- Two of these, laid face to face, make the hand lever of a cabinet switch.
- Datum: the lever's pivot, lengths outwards along the lever.
- Inner end: joins a flat steel yoke face at 50.5 mm, 30 mm wide.
- Inside the lever, on its centre line, sit a 10 mm detent plunger and its spring, 9.6 mm in diameter. The spring's far end bears at 69 mm with up to 140 N.
- Outer end: a 32 mm ball knob centred at 176 mm, with a slot 12.2 x 4.2 mm that ends 6 mm past its centre. The knob must not pull off.
- Someone may heave on the knob with 343 N in the direction of swing.
- Indoors, handled; 12,000 a year.

Splitting the lever lengthwise lets the plunger's bore be pressed instead of drilled. Each half carries half of a 10.5 mm bore, closed by a rounded end that backs up the spring. The halves are alike, so one set of dies makes both.

I use 2 mm S355MC, which forms the bore's tight radii and welds well to the yoke. The blade is 28 mm wide at the yoke and tapers to 15 mm at the knob, as the bending moment falls. At the first rivets 343 N × 98 mm on 367 mm³ gives 92 MPa.

A tapered bead, 1.5 mm high, runs on from the bore to stiffen the lever sideways. Three 3 mm rivets close the halves, two of them side by side just past the bore's end.

The tip narrows to a 12 mm tang for the knob's slot. Epoxy fills the tang's 5 mm hole and locks the knob on.

CAD program (CadQuery, mm):

```python
"""Lever half."""

import math
import cadquery as cq

RIVET_HOLE = 3.2
YOKE_L = 50.5
LEVER_T, LEVER_W, LEVER_NECK, LEVER_TAPER, TANG_W, TANG_X = 2, 28, 15, 72, 12, 182
LEVER_RIVETS = ((78, 8), (78, -8), (145, 0))
BORE_R, BORE_X, BORE_BLEND = 5.25, 67, 2
BEAD_X, BEAD_R, BEAD_H = (68, 137), (4.4, 2.9), 1.5
KNOB_X = 176
KNOB_D = 32
TANG_HOLE = 5


KNOB_NECK = KNOB_X - math.sqrt(KNOB_D**2 - LEVER_NECK**2) / 2 - 2
TAPER_R, TANG_R = 20, 1


def pierced(thickness):
    """The lever's flat outline with its rounded corners and its holes."""
    slope = math.atan2((LEVER_W - LEVER_NECK) / 2, KNOB_NECK - LEVER_TAPER)
    x0 = LEVER_TAPER - TAPER_R * math.tan(slope / 2)
    y0 = LEVER_W / 2 - TAPER_R
    xm, ym = x0 + TAPER_R * math.sin(slope / 2), y0 + TAPER_R * math.cos(slope / 2)
    x1, y1 = x0 + TAPER_R * math.sin(slope), y0 + TAPER_R * math.cos(slope)
    piece = (
        cq.Workplane("XY")
        .moveTo(YOKE_L, -LEVER_W / 2)
        .lineTo(x0, -LEVER_W / 2)
        .threePointArc((xm, -ym), (x1, -y1))
        .lineTo(KNOB_NECK, -LEVER_NECK / 2)
        .lineTo(KNOB_NECK, -TANG_W / 2)
        .lineTo(TANG_X, -TANG_W / 2)
        .lineTo(TANG_X, TANG_W / 2)
        .lineTo(KNOB_NECK, TANG_W / 2)
        .lineTo(KNOB_NECK, LEVER_NECK / 2)
        .lineTo(x1, y1)
        .threePointArc((xm, ym), (x0, LEVER_W / 2))
        .lineTo(YOKE_L, LEVER_W / 2)
        .close()
        .extrude(thickness)
        .edges("|Z and >X")
        .fillet(TANG_R)
    )
    rivets = cq.Workplane("XY").pushPoints(LEVER_RIVETS).circle(RIVET_HOLE / 2).extrude(thickness)
    tang = cq.Workplane("XY").moveTo(KNOB_X, 0).circle(TANG_HOLE / 2).extrude(thickness)
    return piece.cut(rivets).cut(tang)


def lever_form(lift):
    """All that lies under a lever half's inner face (lift = 0) or its outer one (lift = LEVER_T)."""
    blend = BORE_BLEND + LEVER_T - lift
    wide = math.sqrt((BORE_R + lift + blend) ** 2 - (lift + blend) ** 2)
    less = (LEVER_T - lift) * math.tan(math.radians(45 / 2))
    form = cq.Workplane("XY", origin=(KNOB_X / 2 + 25, 0, lift - 10)).box(
        KNOB_X, 2 * LEVER_W, 10, centered=(True, True, False)
    )

    # half of the plunger's bore
    radius = BORE_R + lift
    touch = math.atan2(lift + blend, wide)
    blend_mid = touch / 2 + 1.25 * math.pi
    bore_mid = touch / 2 + math.pi / 4
    section = (
        cq.Workplane("YZ", origin=(BORE_X, 0, 0))
        .moveTo(0, radius)
        .lineTo(0, -1)
        .lineTo(wide, -1)
        .lineTo(wide, lift)
        .threePointArc(
            (wide + blend * math.cos(blend_mid), lift + blend + blend * math.sin(blend_mid)),
            (radius * math.cos(touch), radius * math.sin(touch)),
        )
        .threePointArc((radius * math.cos(bore_mid), radius * math.sin(bore_mid)), (0, radius))
        .close()
    )
    dome = section.revolve(180, (0, 0), (0, -1))
    channel = section.toPending().extrude(-30, combine=False)
    form = form.union(dome).union(channel).union(channel.mirror("XZ"))

    # stiffening bead
    wires = []
    for z, inset in ((lift, less), (lift + BEAD_H, less + BEAD_H)):
        (x0, x1), (r0, r1) = BEAD_X, (r - inset for r in BEAD_R)
        wires.append(
            cq.Workplane("XY", origin=(0, 0, z))
            .moveTo(x0, r0)
            .threePointArc((x0 - r0, 0), (x0, -r0))
            .lineTo(x1, -r1)
            .threePointArc((x1 + r1, 0), (x1, r1))
            .close()
            .val()
        )
    return form.union(cq.Workplane(obj=cq.Solid.makeLoft(wires)))


result = pierced(LEVER_W).intersect(lever_form(LEVER_T)).cut(lever_form(0))
```
